- Turns a gearbox's output into travel along a rack. The same piece serves a gantry's horizontal and vertical axes.
- Rack: module 2, right-handed helix of 19.53°, pressure angle 20°, 24 mm wide, hardened.
- Drive: 27 N m continuous, at most 300 rpm. Needed at the rack: 750 mm/s and 864 N continuous; 2,400 N at peak.
- Shaft: 25 mm, with an 8 mm wide key standing 3 mm proud.
- Distances from the 31 mm spacer that the pinion rests against: the rack lies from 11 to 35 mm on one axis and from 12 to 36 mm on the other. Fixed surfaces begin at 35 mm.
- An end washer, 32 mm across and 6 mm thick, must stay within the pinion's length.
- Light grease, indoors. 24 a year.

Speed and force bracket the tooth count. At 300 rpm, 22 teeth give only 733 mm/s. With 30 teeth, 27 N m gives about 850 N, short of 864 N. I take 28 teeth: 186.7 mm per turn and a pitch radius of 29.7 mm, so 241 rpm and about 910 N.

The teeth are left-handed to suit the rack, and 25 mm wide. At least 22 mm engages. At 2,400 N the root stress is about 2,400 / (22 × 2) × 2.6 = 142 N/mm².

C45 is turned, hobbed and broached, then induction hardened at the teeth to stand up to the hardened rack. The bore is ground last, which removes the distortion from hardening.

A 9 mm hub, 44 mm across, sets the teeth over the rack. The total length of 34 mm stays 1 mm clear of the nearest surface. A recess 34 mm across and 6.5 mm deep sinks the washer, and still leaves 10 mm of metal under the teeth.

CAD program (CadQuery, mm):

```python
"""Pinion."""

from math import acos, atan, cos, degrees, pi, radians, sin, tan
import cadquery as cq

LEAD_IN = 0.5
MODULE, TEETH, RACK_PITCH, PRESSURE, BACKLASH = 2, 28, 20 / 3, 20, 0.15
HELIX = degrees(acos(pi * MODULE / RACK_PITCH))
SHAFT_D = 25
KEY_W = 8
KEYWAY_TOP = 15.8
PINION_W, PINION_HUB, PINION_HUB_D, PINION_RECESS, PINION_RECESS_D = 25, 9, 44, 6.5, 34
PINION_L = PINION_HUB + PINION_W


def helical_gear(module, teeth, helix, width, backlash):
    """Involute teeth from z = 0 up, one tooth centred on +x at z = 0; a positive helix is right-handed."""
    r = teeth * module / cos(radians(helix)) / 2
    slope = atan(tan(radians(PRESSURE)) / cos(radians(helix)))
    base, root, tip = r * cos(slope), r - 1.25 * module, r + module
    radii = [root] + [max(base, root) + (tip - max(base, root)) * (k / 4) ** 1.5 for k in range(1, 5)]

    def half(radius):
        roll = acos(min(base / radius, 1))
        return pi / (2 * teeth) - backlash / (2 * r) + tan(slope) - slope - tan(roll) + roll

    def at(radius, turn):
        return radius * cos(turn), radius * sin(turn)

    section = cq.Workplane("XY").moveTo(*at(root, -half(root)))
    for k in range(teeth):
        middle, step = 2 * pi * k / teeth, 2 * pi / teeth
        section = (
            section
            .spline([at(radius, middle - half(radius)) for radius in radii[1:]], includeCurrent=True)
            .threePointArc(at(tip, middle), at(tip, middle + half(tip)))
            .spline([at(radius, middle + half(radius)) for radius in radii[-2::-1]], includeCurrent=True)
            .threePointArc(at(root, middle + step / 2), at(root, middle + step - half(root)))
        )
    return section.close().twistExtrude(width, twist(helix, r, width))


def twist(helix, radius, length):
    return degrees(length * tan(radians(helix)) / radius)


def make_pinion():
    gear = helical_gear(MODULE, TEETH, -HELIX, PINION_W, BACKLASH).translate((0, 0, PINION_HUB))
    keyway = cq.Workplane("XY").box(KEYWAY_TOP, KEY_W, PINION_L, centered=(False, True, False))
    return (
        cq.Workplane("XY")
        .circle(PINION_HUB_D / 2)
        .extrude(PINION_HUB)
        .union(gear)
        .faces(">Z")
        .workplane(origin=(0, 0, PINION_L))
        .cboreHole(SHAFT_D, PINION_RECESS_D, PINION_RECESS)  # sinks the end washer
        .faces("<Z")
        .edges(cq.selectors.RadiusNthSelector(0))
        .chamfer(LEAD_IN)
        .cut(keyway)
    )


result = make_pinion()
```
